We need the cover that closes the back of a robot joint over its electronics. It comes off for service. The arm works beside people, in dust and splashes (IP54). We need 6,000 a year.

Datum: the joint axis, at the centre of the housing's rim, with z outward.
- The rim is 117 mm across, with a bead out to 119.4. It is tilted 16° and rises toward +X. A foam gasket on it fills 2.1 mm, measured along z.
- Four hexagon posts, 5 mm across flats, end at z = 29.5. They stand on a 100 mm circle at 45°, 135°, 225° and 315°, each with an M3 thread 8 deep.
- The circuit board is 106 mm across, with its upper face at z = 19. Its plugs need the middle 88 mm free up to z = 31; loose wires are tucked in around them.

The only loads are the gasket's push and knocks from hands and tools.

The cover is a light shell with a slanted edge, wanted by the thousand, so I mould it in flame-retardant PC-ABS. The wall is 3 mm and the sides have 1.5° of draft to leave the mould.

The crown lies at z = 36.5, which puts its inside at 33.5, clear of the plugs. A bevel 5.5 in and 8 down runs all round it, with rounded edges, so nobody meets a sharp corner.

The rim follows the housing's 16° tilt and stands 2.1 above it. A bead 3.3 high stiffens the edge and matches the housing's own.

Each screw sits in an open bay, 3 deep, which runs out through the bevel. An M3 cap head would end flush with the crown, but its steel edge would stand 1 mm proud of the bevel, where a hand can meet it. I therefore use M3 x 10 button heads (ISO 7380), which are 1.65 high and stay below the bevel: at the head's edge the bevel still lies 0.96 above the bay's floor, and the head is only some 0.3 high there. Under the head 4 mm of plastic rests on the post. The posts therefore set the gasket's squeeze, as long as the screws are turned to no more than 0.2 N m. That clamps the plastic with 330 N on the 12.6 mm² of a post's end, or 26 MPa, about half of what PC-ABS yields at. The 1.2 N m that a steel M3 bears would crush it. The assembly and service instructions must therefore give 0.2 N m as the limit; the program notes it with the button heads at the screws' bays. A recess 1 deep drops over each post and finds the place.

The part in FreeCAD (millimetres):

```python
"""Large cap. The origin lies on the joint axis, 44 below the brief's datum: z = 44 here is the brief's z = 0."""

import math
import FreeCAD as App
import Part
from FreeCAD import Vector

CLEAR = {2: 2.4, 2.5: 2.9, 3: 3.4, 4: 4.5, 5: 5.5, 6: 6.6, 8: 9}
SLANT = 16
GASKET = 2.1
BEAD, CAP_BEAD, CAP_DRAFT, CAP_BEVEL = 1.2, 3.3, 1.5, (5.5, 8)
POST = 35

# Z runs from the output to the cap, X out of the side port, and the origin is where they cross.
barrel_d, top, rim = 117, 80.5, 44
cap_wall, cap_edge, post_r, post_angles = 3, 4, 50, (45, 135, 225, 315)
deck = top - 42  # upper face of the rear plate

Z_AXIS = Vector(0, 0, 1)


def tan(degrees):
    return math.tan(math.radians(degrees))


def polar(r, degrees):
    return r * math.cos(math.radians(degrees)), r * math.sin(math.radians(degrees))


def section(profile, radius=0, rounded=()):
    """Half section of a round piece, given as (diameter, z), with the corners numbered in rounded filleted."""
    corners = [Vector(d / 2, 0, z) for d, z in profile]
    edges, last = [], corners[0]
    for k in range(1, len(corners)):
        corner = corners[k]
        if k in rounded:
            back = (corners[k - 1] - corner).normalize()
            ahead = (corners[k + 1] - corner).normalize()
            half = back.getAngle(ahead) / 2
            reach = radius / math.tan(half)
            start, end = corner + back * reach, corner + ahead * reach
            middle = corner + (back + ahead).normalize() * (radius / math.sin(half) - radius)
            edges.append(Part.LineSegment(last, start).toShape())
            edges.append(Part.Arc(start, middle, end).toShape())
            last = end
        else:
            edges.append(Part.LineSegment(last, corner).toShape())
            last = corner
    edges.append(Part.LineSegment(last, corners[0]).toShape())
    return Part.Face(Part.Wire(edges))


def above_rim(lift=0):
    """Everything above the slanted rim plane."""
    block = Part.makeBox(200, 200, 200, Vector(-100, -100, 0))
    block.Placement = App.Placement(Vector(0, 0, rim + lift), App.Rotation(Vector(0, 1, 0), -SLANT))
    return block


def cap_dome(wall):
    """The drafted cup of the cap, set in by wall, with a blended bevel all round."""
    d, crown = barrel_d + 1 - 2 * wall, top - wall
    inset, drop = (size * (1 - wall / 12) for size in CAP_BEVEL)
    edge = d - 2 * crown * tan(CAP_DRAFT)
    corners = [(edge + 2 * drop * tan(CAP_DRAFT), crown - drop), (edge - 2 * inset, crown)]
    profile = section([(0, 0), (d, 0), *corners, (0, crown)], max(cap_edge - wall, 1), (2, 3))
    return profile.revolve(Vector(0, 0, 0), Z_AXIS, 360)


def slot(x1, x2, r, z):
    """Round-ended outline along X, with its end centres at x1 and x2."""
    return Part.Wire([
        Part.LineSegment(Vector(x1, -r, z), Vector(x2, -r, z)).toShape(),
        Part.Arc(Vector(x2, -r, z), Vector(x2 + r, 0, z), Vector(x2, r, z)).toShape(),
        Part.LineSegment(Vector(x2, r, z), Vector(x1, r, z)).toShape(),
        Part.Arc(Vector(x1, r, z), Vector(x1 - r, 0, z), Vector(x1, -r, z)).toShape(),
    ])


def screw_bays(z, width, depth, taper):
    """Round-ended bays that run outward from each cap screw, and narrow from z down."""
    upper = slot(post_r, post_r + 12, width / 2, z)
    lower = slot(post_r, post_r + 12, width / 2 - depth * tan(taper), z - depth)
    bay = Part.makeLoft([upper, lower], True, True)
    return [bay.rotated(Vector(0, 0, 0), Z_AXIS, a) for a in post_angles]


def cap_skin():
    bead = Part.makeCone(barrel_d / 2 + BEAD + rim * tan(0.6), barrel_d / 2 + BEAD - rim * tan(0.6), 2 * rim)
    bead = bead.cut(above_rim(GASKET + CAP_BEAD))
    # The slanted upper edge is the only one that stays clear of the base
    bead = bead.makeChamfer(0.9, [e for e in bead.Edges if e.BoundBox.ZMin > 1])
    skin = cap_dome(0).fuse(bead).removeSplitter()
    skin = skin.common(above_rim(GASKET))
    # For M3 x 10 button heads (ISO 7380), which stay below the bevel; 0.2 N m at most, or the posts crush the plastic
    return skin.cut(screw_bays(top + 1, 7, 4, 3))


def cap_room():
    """The inside of the cap, less the bosses that sit on the posts, with the screw holes."""
    room = cap_dome(cap_wall).cut(screw_bays(top, 10.4, top - deck - POST + 1, 2))
    holes = []
    for a in post_angles:
        base = Vector(*polar(post_r, a), deck + POST - 2)
        holes.append(Part.makeCone(3.4, 3, 2, base))
        holes.append(Part.makeCylinder(CLEAR[3] / 2, 6, base))
    return room.multiFuse(holes).removeSplitter()


result = cap_skin().cut(cap_room()).removeSplitter()
Part.show(result)
```
